At both ends of each low-voltage coil in an oil-filled transformer, a spacer must hold two nested windings 10 mm off the clamping boards and pass the clamping force into both. From the coil's axis, the inner winding lies between the radii 50.5 and 59.5, an oil duct up to 63.5, and the outer winding up to 72.5. The coil's paper tube is 101 in outside diameter, and a second oil duct begins at 72.5. Strips 6 wide divide the first duct into eight equal sectors, the first strip at 0°; oil must flow through each of them. At the top, flat conductors of 3 x 12, the 12 along y, rise from the windings at x 49, y ±24 and ±48. The spacer bears hot oil and short-circuit thrust; 2,400 are used a year.

A plain ring would press both windings well but shut the duct between them. So I start from a ring, 101.4 in bore and 145 outside, and open it only where conductors and oil need to pass.

Eight slots, each 14 wide, do both. Four start at the bore at y ±24 and run outward past the first duct; four start at the rim at y ±48 and run inward to it. Each opens a different sector, so all eight are open to the oil, though the outer four slots also run across the end of a strip. On one side the same slots let the four conductors through with 1 mm each way across their width. Since the pattern is symmetrical, the ring fits at top and bottom and either way up.

It is 10 mm laminated pressboard, which takes the thrust without creeping much in hot oil. It is routed in one set-up from above. Where the slots meet bore and rim, the corners are rounded to 1.5 mm, so that they don't cut paper.

The part in OpenSCAD (millimetres):

```openscad
// LV end ring. Covers the ends of both LV halves; a slot opens each sector of the duct between them.

$fn = 192;

FORMER_BORE = 98;
FORMER_T = 1.5;
LV_BUILD = 9;
DUCT = 4;
END_RING_T = 10;
END_RING_R = 1.5;
// in the LV ring, for the tails and the oil between the halves
RING_SLOT_W = 14;
RING_SLOT_INNER_X = 53;
RING_SLOT_OUTER_X = 42;
LV_INNER_BORE = FORMER_BORE + 2 * FORMER_T;
LV_OUTER_BORE = LV_INNER_BORE + 2 * (LV_BUILD + DUCT);
TAIL_INNER_Y = 24;
TAIL_OUTER_Y = 48;
GROOVE_PLAY = 0.4;
CORNERS = [[1, -1], [1, 1], [-1, -1], [-1, 1]];

slots = [
    [RING_SLOT_INNER_X - RING_SLOT_W, TAIL_INNER_Y],
    [RING_SLOT_OUTER_X + RING_SLOT_W, TAIL_OUTER_Y]
];
outside = LV_OUTER_BORE / 2 + LV_BUILD;
inside = (LV_INNER_BORE + GROOVE_PLAY) / 2;

module slot(length, width) {
    hull()
        for (x = [-length / 2, length / 2])
            translate([x, 0])
                circle(d = width);
}

module outline() {
    difference() {
        circle(outside);
        circle(inside);
        for (p = slots, c = CORNERS)
            translate([c[0] * p[0], c[1] * p[1]])
                slot(2 * RING_SLOT_W, RING_SLOT_W);
    }
}

// The corners where the slots open into the bore and the rim are rounded
linear_extrude(height = END_RING_T)
    offset(r = END_RING_R)
        offset(delta = -END_RING_R)
            outline();
```
